Please design the turning body of a 600 kg palletizing robot. It carries the arm on the swivel reducer. Datum: the shoulder axis, at the robot's middle plane.

- Swivel reducer: axis 400 behind, face 538 below; rim Ø472, 18 M16 on a 350 circle.
- Two arm reducers, facing each other: pilots Ø335, flanges Ø392 seated 240 either side, 32 M12 each on a 366 circle. Peak 20 kN m each.
- Between them swings a drum Ø384, at most 166 out on either side. An arm rises from it, and a lever runs out behind.
- Swivel motor: upright, flange FF165, 144 from the swivel axis, seated 63 above the reducer's face. Below it, a gear Ø222 on that axis.
- Balancer pins Ø60: 172 behind, 335 up, faces 222 out; 22 kN each.
- Rod brackets: feet 190 × 300, centred 430 behind and 150 down, on the 240 faces.
- Cables: up a tube on the swivel's axis, spigot Ø85, bore Ø78, and out through each cheek to the arm reducers' motors.

Payload tilts it with 19 kN m. Dusty hall; 40 a year. We have no boring mill, only a gantry router.

Two cheeks on a closed foot suit these loads: each reducer's torque goes straight into a cheek, and the foot joins both to the swivel. At 40 a year I cast it in ductile iron round two cores, one for the room between the cheeks and one for the gear room.

The cheeks stand 352 apart, which leaves at least 10 each side of the drum. They are 60 deep, but pocketed to an 18 web, so the metal lies in ribs between reducer seat, balancer lug and foot. Drain holes empty the pockets.

The foot ends in a Ø580 flange with an 8 deep register for the reducer's rim. The 18 screws stand in three groups of six, clear of the motor's bore.

The two Ø335 seats must line up without a boring mill. Each cheek therefore has faced pads, 254 from the middle. One side's pads and seat are cut in one set-up; the casting then lies on those pads while the other seat is bored. The flange stands 36 further out than the pads, so they rest on equal blocks 50 high. All the pads lie over 310 below the shoulder and the seat overhangs them, so the blocks are screwed into the pads' threads while the casting hangs, and clamped to the table before the crane lets go. The pads only set the seats parallel: a Ø335 plug on the table centres the first seat, and a Ø60 pin in its balancer lug clocks it.

A casting that is solid across the seats would leave 42 kg of iron to be cut out of each. The room's core therefore has a round end through each cheek, which narrows outward from Ø325 to Ø321. That leaves 5 to 7 a side for boring, or 3 kg a seat.

The model, in CadQuery:

```python
"""Carousel, drawn about the shoulder axis at the robot's middle plane: x forward, y up, z across to the near side. The robot's own y is -z here."""

import math
import cadquery as cq

SHOULDER_X, SHOULDER_Z = 400, 975
CRANK_REAR = (-430, 200)
BALANCER_FOOT = (-172, 335)
DRAFT, POCKET_DRAFT, STOCK = 1.5, 3, 3
LEAD_IN = 1
ZERO_PIN = 8                              # a pin through two reamed holes sets each axis to zero, in the pose as drawn
PITCH = {4: 0.7, 5: 0.8, 6: 1, 8: 1.25, 10: 1.5, 12: 1.75, 16: 2, 20: 2.5}


class Boss:                               # a circle that an outline runs round
    def __init__(self, x, y, r):
        self.x, self.y, self.r = x, y, r


class Holes:
    def __init__(self, plane, points, d, depth, kind, pitch, pilot, lead):
        self.plane, self.points, self.d, self.depth = plane, points, d, depth
        self.kind, self.pitch, self.pilot, self.lead = kind, pitch, pilot, lead


class Seat:                               # lead: the height of the rough face
    def __init__(self, plane, point, face, steps, lead):
        self.plane, self.point, self.face, self.steps, self.lead = plane, point, face, steps, lead


class Pad:
    def __init__(self, plane, point, size, lead):
        self.plane, self.point, self.size, self.lead = plane, point, size, lead


class Pin:
    def __init__(self, shank, circle, count):
        self.shank, self.circle, self.count = shank, circle, count


BALANCER_PIN = Pin(shank=60, circle=84, count=12)


def polar(r, angle, centre=(0, 0)):
    return centre[0] + r * math.cos(math.radians(angle)), centre[1] + r * math.sin(math.radians(angle))


def circle_of(d, count, centre=(0, 0), start=0):
    return [polar(d / 2, start + 360 * k / count, centre) for k in range(count)]


def outline(*nodes):
    """A face whose rim runs anticlockwise round Boss circles and through (x, y, fillet radius) corners."""
    centres = [cq.Vector(n.x, n.y) if isinstance(n, Boss) else cq.Vector(n[0], n[1]) for n in nodes]
    radii = [n.r if isinstance(n, Boss) else 0 for n in nodes]
    runs = []
    for k in range(len(nodes)):
        j = (k + 1) % len(nodes)
        span = centres[j] - centres[k]
        angle = math.atan2(span.y, span.x) - math.acos((radii[k] - radii[j]) / span.Length)
        out = cq.Vector(math.cos(angle), math.sin(angle))
        runs.append([centres[k] + out * radii[k], centres[j] + out * radii[j]])
    ways = [(b - a).normalized() for a, b in runs]
    for k, node in enumerate(nodes):
        if not radii[k]:
            back = node[2] * math.tan(ways[k - 1].getAngle(ways[k]) / 2)
            runs[k - 1][1], runs[k][0] = centres[k] - ways[k - 1] * back, centres[k] + ways[k] * back
    edges = []
    for k, (a, b) in enumerate(runs):
        if (a - runs[k - 1][1]).Length > 1e-6:
            edges.append(cq.Edge.makeTangentArc(runs[k - 1][1], ways[k - 1], a))
        edges.append(cq.Edge.makeLine(a, b))
    return cq.Face.makeFromWires(cq.Wire.assembleEdges(edges))


def rectangle(size, r, centre=(0, 0)):
    return outline(*((centre[0] + i * size[0] / 2, centre[1] + j * size[1] / 2, r) for i, j in ((-1, -1), (1, -1), (1, 1), (-1, 1))))


def chamfered(profile):
    points = []
    for k, (r, z, *size) in enumerate(profile):
        if size:
            for other in (profile[k - 1], profile[(k + 1) % len(profile)]):
                way = cq.Vector(other[0] - r, other[1] - z).normalized() * size[0]
                points.append((r + way.x, z + way.y))
        else:
            points.append((r, z))
    return points


def turned(profile):
    """A profile revolved about z: (radius, z) corners, or (radius, z, chamfer)."""
    return cq.Workplane("XZ").polyline(chamfered(profile)).close().revolve(360, (0, 0, 0), (0, 1, 0))


def placed(piece, plane, point=(0, 0)):
    return cq.Workplane(obj=piece.val().moved(plane.location * cq.Location((point[0], point[1], 0))))


def slab(face, top, edge=0, bottom=0, draft=DRAFT):
    """A drafted extrusion from bottom up to top, with its upper edges rounded."""
    piece = cq.Workplane().add(face).extrude(top - bottom, taper=draft)
    if edge:
        piece = piece.faces(">Z").edges().fillet(edge)
    return piece.translate((0, 0, bottom))


def pocket(face, mouth, floor, edge=6):
    """The room of a cast pocket whose outline at the mouth is face."""
    return slab(face, mouth - floor, edge, draft=POCKET_DRAFT).mirror("XY").translate((0, 0, mouth))


def round_boss(centre, r, bottom, top):
    """A drafted boss of radius r at its top."""
    foot = r + (top - bottom) * math.tan(math.radians(DRAFT))
    return turned([(0, bottom), (foot, bottom), (r, top), (0, top)]).translate((*centre, 0))


def lying_boss(origin, way, pull, r, length):
    """A boss that lies in the parting: its end is a shallow roof, length away at the rim, so that it leaves the sand."""
    ridge = length + r * math.tan(math.radians(DRAFT))
    piece = (
        cq.Workplane("XZ")
        .polyline([(-2 * r, 0), (2 * r, 0), (2 * r, 2 * length - ridge), (0, ridge), (-2 * r, 2 * length - ridge)])
        .close()
        .extrude(2 * r, both=True)
        .intersect(cq.Workplane().circle(r).extrude(2 * ridge))
    )
    return placed(piece, cq.Plane(origin, pull, way))


def both_sides(*pieces):
    shapes = [piece.val() for piece in pieces]
    return cq.Workplane().newObject([*shapes, *(shape.mirror("XY") for shape in shapes)])


def near(z):
    return cq.Plane((0, 0, z), (1, 0, 0), (0, 0, 1))


def far(z):
    """The face at -z, seen from that side: its y runs downward."""
    return cq.Plane((0, 0, -z), (1, 0, 0), (0, 0, -1))


def swung(points, angle):
    return [polar(math.hypot(x, y), math.degrees(math.atan2(y, x)) + angle) for x, y in points]


def flipped(points):
    return [(x, -y) for x, y in points]


def drilled(plane, points, d, depth, lead=0):
    """Plain holes; lead is how far rough metal may stand above the plane."""
    return Holes(plane, points, d, depth, "drill", 0, depth, lead)


def reamed(plane, points, d, depth, lead=0):
    return Holes(plane, points, d, depth, "ream", 0, depth, lead)


def tapped(plane, points, size, depth, pilot=0, pitch=0, lead=0):
    pitch = pitch or PITCH[size]
    return Holes(plane, points, size, depth, "tap", pitch, max(pilot, depth + 2 * pitch), lead)


def pilot_size(holes):
    return {"tap": round(holes.d - holes.pitch + 1e-3, 1), "ream": holes.d - 0.2, "drill": holes.d}[holes.kind]


def from_both_sides(z, feature, points, *sizes, **more):
    return [feature(near(z), points, *sizes, **more), feature(far(z), flipped(points), *sizes, **more)]


def seats_both_sides(z, point, *sizes, **more):
    return [Seat(near(z), point, *sizes, **more), Seat(far(z), (point[0], -point[1]), *sizes, **more)]


def hole_cutter(holes):
    """A blind thread up to M12 ends in the cone that the lead of its tap leaves."""
    r, core, top = holes.d / 2, pilot_size(holes) / 2, holes.lead
    below = [(core, -depth) for depth in sorted({holes.depth, holes.pilot})] if core < r else []
    tapers = holes.d <= 12 and holes.kind == "tap" and holes.pilot == holes.depth + 2 * holes.pitch
    end = [(r, 0.5 - holes.depth), below[-1]] if tapers else [(r, -holes.depth), *below]
    return turned([(0, top), (r, top), *end, (0, -holes.pilot - 0.6 * core)])


def seat_cutter(seat):
    points, level = [(0, seat.lead), (seat.face / 2, seat.lead), (seat.face / 2, 0)], 0
    for k, (d, depth) in enumerate(seat.steps):
        points.append((d / 2, -level) if k else (d / 2, 0, LEAD_IN))
        points.append((d / 2, -depth))
        level = depth
    return turned([*points, (0, -level)])


def face_cutter(feature):
    if isinstance(feature, Seat):
        return seat_cutter(feature)
    return cq.Workplane().box(*feature.size, feature.lead, centered=(True, True, False))


def machine(body, features):
    """Cuts a table of faced pads, bored seats and holes from the body."""
    faces = [placed(face_cutter(f), f.plane, f.point).val() for f in features if not isinstance(f, Holes)]
    holes = []
    for f in features:
        if isinstance(f, Holes):
            cutter = hole_cutter(f)
            holes += [placed(cutter, f.plane, point).val() for point in f.points]
    return body.cut(cq.Workplane().newObject(faces)).cut(cq.Workplane().newObject(holes))


def pin_holes(pin, plane, point):
    return tapped(plane, circle_of(pin.circle, pin.count, point), 8, 20)


SWIVEL_SCREWS = 32
SWIVEL_ZERO = polar(254, 180 + 180 / SWIVEL_SCREWS)       # the diamond pin of the reducer's case; the zero pin goes in above it
SWIVEL_TOP, FLOOR_TOP, MOTOR_SEAT = 437, 490, 500         # heights above the robot's sole, which lies 975 below the shoulder: reducer output, inner floor, swivel motor
CHEEK_IN, CHEEK_OUT, CHEEK_SEAT, CHEEK_WEB, PAD_FACE, LUG_FACE = 176, 236, 240, 194, 254, 222
RING_R, LUG_R, FLANGE_R, LEDGE = 209, 78, 290, -208
SHOULDER_PILOT, SHOULDER_CIRCLE, SHOULDER_PLACES = 335, 366, 36
OUTPUT_D, OUTPUT_CIRCLE, OUTPUT_PILOT, COLLAR_R = 472, 350, 8, 244               # the pilot is that deep, in a collar under the flange
GEAR_MODULE, PINION_TEETH, WHEEL_TEETH, MOTOR_ANGLE = 3, 24, 72, -32
MOTOR_AT = polar(GEAR_MODULE * (PINION_TEETH + WHEEL_TEETH) / 2, MOTOR_ANGLE)
MOTOR_PILOT, MOTOR_CIRCLE = 130, 165                                             # IEC flange FF165
TUBE_SPIGOT = 85
TUBE_BORE = 78
GEAR_ROOM = 474
GEAR_ROOM_R = 118
SHOULDER_ZERO, LEVER_ZERO = (-70, 215), (-205, -75)                              # zero pins of axes 2 and 3, through the far cheek
SWIVEL_OUTPUT_SCREWS = [polar(OUTPUT_CIRCLE / 2, MOTOR_ANGLE + group + step) for group in (60, 180, 300) for step in range(-30, 31, 12)]
SWIVEL_DOWEL = polar(215, 180)
BELLY_FLOOR, GREASE_PORTS, FLOOR_CLAMP = 492, (polar(105, -100), polar(85, 135)), (190, 110)    # nipple and breather of the gear room, cable clamp
GREASE_OUTLET = cq.Plane((-SHOULDER_X, 449 - SHOULDER_Z, 1 - FLANGE_R), (1, 0, 0), (0, 0, -1))
DRIVE_ANGLE = -123.5                                                             # the way that the plug housings of the arm reducers' motors point
DRIVE_CABLE_HOLE = polar(250, DRIVE_ANGLE - 7)
RING_PLACES = circle_of(SHOULDER_CIRCLE, SHOULDER_PLACES, start=-6 - DRIVE_ANGLE)
RING_SMALL = RING_PLACES[::9]
RING_SCREWS = [p for p in RING_PLACES if p not in RING_SMALL]
BRACKET_SCREWS = [(-72, -475), (0, -475), (72, -475), (-72, -230), (72, -230)]   # from the rear rod's pin
BRACKET_DOWELS = [(-72, -350), (72, -350)]
BRACKET_FOOT, BRACKET_FOOT_AT = (190, 300), (0, -350)
CHEEK = [(-520, -500, 10), (-260, -500, 10), (96, LEDGE - 4, 40), Boss(0, 0, RING_R), (-52, 218, 40), Boss(*BALANCER_FOOT, LUG_R), (-520, -15, 80)]
CHEEK_POCKETS = [
    [(-425, 6, 36), (-212, 6, 12), (-168, 142, 150), (-92, 196, 12), (-188, 305, 52)],
    [(-322, -46, 14), (-326, -112, 14), (-258, -160, 14), (-212, -46, 14)],
    [(-460, -312, 12), (-460, -512, 36), (-212, -236, 14), (-262, -178, 14), (-324, -136, 12), (-324, -312, 10)],
    [(-402, -464, 12), (-322, -460, 80), (-120, -318, 12), (-196, -246, 12)],
    [(-115, -318, 12), (10, -228, 32), (-70, -202, 60), (-140, -170, 12), (-184, -240, 12)]]
CHEEK_WINDOW, CHEEK_WINDOW_R = (-408, -354), 40
CHEEK_PADS = [[(-527, -332), (-483, -332)], [(-578, -446), (-520, -446), (-549, -388)], [(-254, -455), (-220, -428)], [(-75, -344), (-31, -344)]]
CHEEK_DRAINS = [(-245, 30), (-190, 262), (-268, -130), (-432, -436), (-335, -438), (-118, -285)]
PAD_SPANS = [[(min(values), max(values)) for values in zip(*points)] for points in CHEEK_PADS]


def level(height, way=-1):
    """A level plane of the carousel on axis 1. Seen from below its y is the robot's -y; from above, the robot's y."""
    return cq.Plane((-SHOULDER_X, height - SHOULDER_Z, 0), (1, 0, 0), (0, way, 0))


def from_anchor(points):
    return [(CRANK_REAR[0] + x, CRANK_REAR[1] + y) for x, y in points]


CAROUSEL_FEATURES = [
    *seats_both_sides(CHEEK_SEAT, (0, 0), 406, [(SHOULDER_PILOT, 66)], lead=3.5),
    *seats_both_sides(LUG_FACE, BALANCER_FOOT, 164, [(BALANCER_PIN.shank, 50)], lead=16),
    Pad(near(CHEEK_SEAT), from_anchor([BRACKET_FOOT_AT])[0], (BRACKET_FOOT[0] + 10, BRACKET_FOOT[1] + 10), lead=3.5),
    Pad(far(CHEEK_SEAT), flipped(from_anchor([BRACKET_FOOT_AT]))[0], (BRACKET_FOOT[0] + 10, BRACKET_FOOT[1] + 10), lead=3.5),
    *[Pad(plane, (sum(xs) / 2, way * sum(ys) / 2), (xs[1] - xs[0] + 38, ys[1] - ys[0] + 38), lead=STOCK) for plane, way in ((near(PAD_FACE), 1), (far(PAD_FACE), -1)) for xs, ys in PAD_SPANS],
    Seat(GREASE_OUTLET, (0, 0), 26, [], lead=2),
    Seat(level(SWIVEL_TOP - OUTPUT_PILOT), (0, 0), 2 * COLLAR_R + 2, [(OUTPUT_D, OUTPUT_PILOT)], lead=10),
    Seat(level(GEAR_ROOM), (0, 0), 2 * GEAR_ROOM_R - 4, [(TUBE_SPIGOT, 12), (TUBE_BORE, 22)], lead=4),
    Seat(level(SWIVEL_TOP), flipped([MOTOR_AT])[0], MOTOR_PILOT + 4, [(MOTOR_PILOT, MOTOR_SEAT - SWIVEL_TOP + 5)], lead=1),
    Seat(level(MOTOR_SEAT, 1), MOTOR_AT, 204, [], lead=5),
    tapped(near(CHEEK_SEAT), swung(RING_SCREWS, DRIVE_ANGLE), 12, 31), tapped(far(CHEEK_SEAT), swung(RING_SCREWS, -DRIVE_ANGLE), 12, 31),
    pin_holes(BALANCER_PIN, near(LUG_FACE), BALANCER_FOOT), pin_holes(BALANCER_PIN, far(LUG_FACE), flipped([BALANCER_FOOT])[0]),
    *from_both_sides(CHEEK_SEAT, tapped, from_anchor(BRACKET_SCREWS), 20, 36),
    *from_both_sides(CHEEK_SEAT, reamed, from_anchor(BRACKET_DOWELS), 8, 16),
    *from_both_sides(PAD_FACE, tapped, [*CHEEK_PADS[1], *CHEEK_PADS[2], *CHEEK_PADS[3]], 12, 18),
    *from_both_sides(PAD_FACE, tapped, CHEEK_PADS[0], 10, 18),
    tapped(GREASE_OUTLET, [(0, 0)], 20, 17, pitch=1.5),
    drilled(cq.Workplane(GREASE_OUTLET).workplane(offset=-16).plane, [(0, 0)], 14, FLANGE_R - GEAR_ROOM_R - 14),
    *from_both_sides(CHEEK_WEB, drilled, CHEEK_DRAINS, 8, CHEEK_WEB - CHEEK_IN + 1),
    tapped(level(SWIVEL_TOP), flipped(SWIVEL_OUTPUT_SCREWS), 16, 32),
    reamed(level(SWIVEL_TOP), [SWIVEL_DOWEL], 12, 16),
    reamed(level(SWIVEL_TOP - OUTPUT_PILOT), flipped([SWIVEL_ZERO]), ZERO_PIN, 62, lead=2),
    reamed(far(CHEEK_OUT), flipped([SHOULDER_ZERO, LEVER_ZERO]), ZERO_PIN, CHEEK_OUT - CHEEK_IN + 2, lead=1),
    drilled(level(SWIVEL_TOP - 8), [polar(268, 152), polar(268, 208), (253, 0)], 8, 66, lead=2),      # for the transport lock
    tapped(level(MOTOR_SEAT, 1), circle_of(MOTOR_CIRCLE, 4, MOTOR_AT, 45), 10, 20),
    tapped(level(BELLY_FLOOR, 1), GREASE_PORTS, 10, 12, pilot=24, pitch=1, lead=1), tapped(level(BELLY_FLOOR, 1), [FLOOR_CLAMP], 6, 16, lead=1)]


def belly(low, high):
    """A ruled loft between two level rounded rectangles, each (height, rear, front, half width, corner radius)."""
    wires = []
    for height, rear, front, half, r in (low, high):
        shoulder = front - half * math.tan(math.radians(DRAFT))
        face = outline((rear, -half, r), (shoulder, -half, r), (front, 0, 0), (shoulder, half, r), (rear, half, r))
        wires.append(face.outerWire().moved(level(height, 1).location))
    return cq.Workplane(obj=cq.Solid.makeLoft(wires, True))


def pad_outline(points, r):
    return outline(*(Boss(*p, r) for p in points))


def carousel_flange():
    """The swivel flange; its underside is a shallow roof that falls to the parting."""
    sole, half = SWIVEL_TOP - 10, FLANGE_R + 10
    rim = sole + half * math.tan(math.radians(1))
    roof = (
        cq.Workplane("YZ")
        .polyline([(0, sole), (half, rim), (half, sole + 100), (-half, sole + 100), (-half, rim)])
        .close()
        .extrude(half, both=True)
    )
    disc = turned([(0, 420), (FLANGE_R, 420), (FLANGE_R, 460), (FLANGE_R - 3, 467), (FLANGE_R - 9, 472), (232, 498), (0, 504)])
    return placed(disc.intersect(roof), level(0, 1))


def carousel_form():
    foot = rectangle((BRACKET_FOOT[0] + 4, BRACKET_FOOT[1] + 4), 24, from_anchor([BRACKET_FOOT_AT])[0])
    return (
        slab(outline(*CHEEK), CHEEK_OUT, 5)
        .mirror("XY", union=True)
        .union(belly((470, -262, 278, 248, 236), (SHOULDER_Z + LEDGE, 150, SHOULDER_X + 100, 228, 24)))
        .union(carousel_flange())
        .union(lying_boss(level(SWIVEL_TOP).origin, (0, -1, 0), (0, 0, 1), COLLAR_R, OUTPUT_PILOT + 1.5))
        .cut(both_sides(*(pocket(outline(*corners), CHEEK_OUT + 14, CHEEK_WEB, 8) for corners in CHEEK_POCKETS)))
        .union(both_sides(round_boss((0, 0), 198, CHEEK_OUT - 6, CHEEK_SEAT + STOCK), slab(foot, CHEEK_SEAT + STOCK, 0, CHEEK_IN - 6)))
        .union(both_sides(*(slab(pad_outline(points, 18), PAD_FACE + STOCK, 0, CHEEK_IN - 6 if k != 3 else 120) for k, points in enumerate(CHEEK_PADS))))
        .union(both_sides(turned([(0, -2), (CHEEK_WINDOW_R + 19, -2), (CHEEK_WINDOW_R + 9, 12), (0, 12)]).translate((*CHEEK_WINDOW, CHEEK_WEB))))
    )


def carousel_cores():
    """The room between the cheeks with its print and a round end through each reducer seat, and the gear room under the floor with the motor's hole."""
    floor = FLOOR_TOP - SHOULDER_Z
    gap = outline((-640, floor, 20), (-270, floor, 20), (20, LEDGE, 20), (270, LEDGE, 20), (270, 460, 60), (-640, 460, 60))
    room = (
        slab(gap, CHEEK_IN, 0, draft=1)
        .mirror("XY", union=True)
        .union(belly((BELLY_FLOOR, -100, 262, CHEEK_IN - 4, 110), (SHOULDER_Z + LEDGE + 6, -100, SHOULDER_X + 68, CHEEK_IN - 4, 30)))
        .cut(placed(round_boss(MOTOR_AT, 98, 0, MOTOR_SEAT + STOCK - FLOOR_TOP + 2), level(FLOOR_TOP - 2, 1)))
        .union(both_sides(slab(rectangle((140, 270), 30, from_anchor([BRACKET_FOOT_AT])[0]), CHEEK_IN + 14, 6, CHEEK_IN - 6)))
        .union(both_sides(round_boss(CHEEK_WINDOW, CHEEK_WINDOW_R, CHEEK_IN - 10, CHEEK_WEB + 30), round_boss(DRIVE_CABLE_HOLE, 36, CHEEK_IN - 10, CHEEK_OUT + 30)))
        .union(both_sides(round_boss((0, 0), SHOULDER_PILOT / 2 - STOCK - 4.5, CHEEK_IN - 10, CHEEK_OUT + 30)))      # with its draft it leaves 5 to 7 a side for boring the seat
    )
    gear_room = (
        lying_boss(level(GEAR_ROOM - STOCK).origin, (0, -1, 0), (0, 0, 1), GEAR_ROOM_R, 60)
        .union(lying_boss(level(SWIVEL_TOP - STOCK - 2).origin, (0, -1, 0), (0, 0, 1), OUTPUT_D / 2 - STOCK, 50))
        .union(placed(round_boss(MOTOR_AT, MOTOR_PILOT / 2 - STOCK - 2, 0, MOTOR_SEAT + STOCK - SWIVEL_TOP + 10), level(SWIVEL_TOP - 10, 1)))
    )
    return room, gear_room


carousel = carousel_form()
for core in carousel_cores():
    carousel = carousel.cut(core)

result = machine(carousel, CAROUSEL_FEATURES)
```
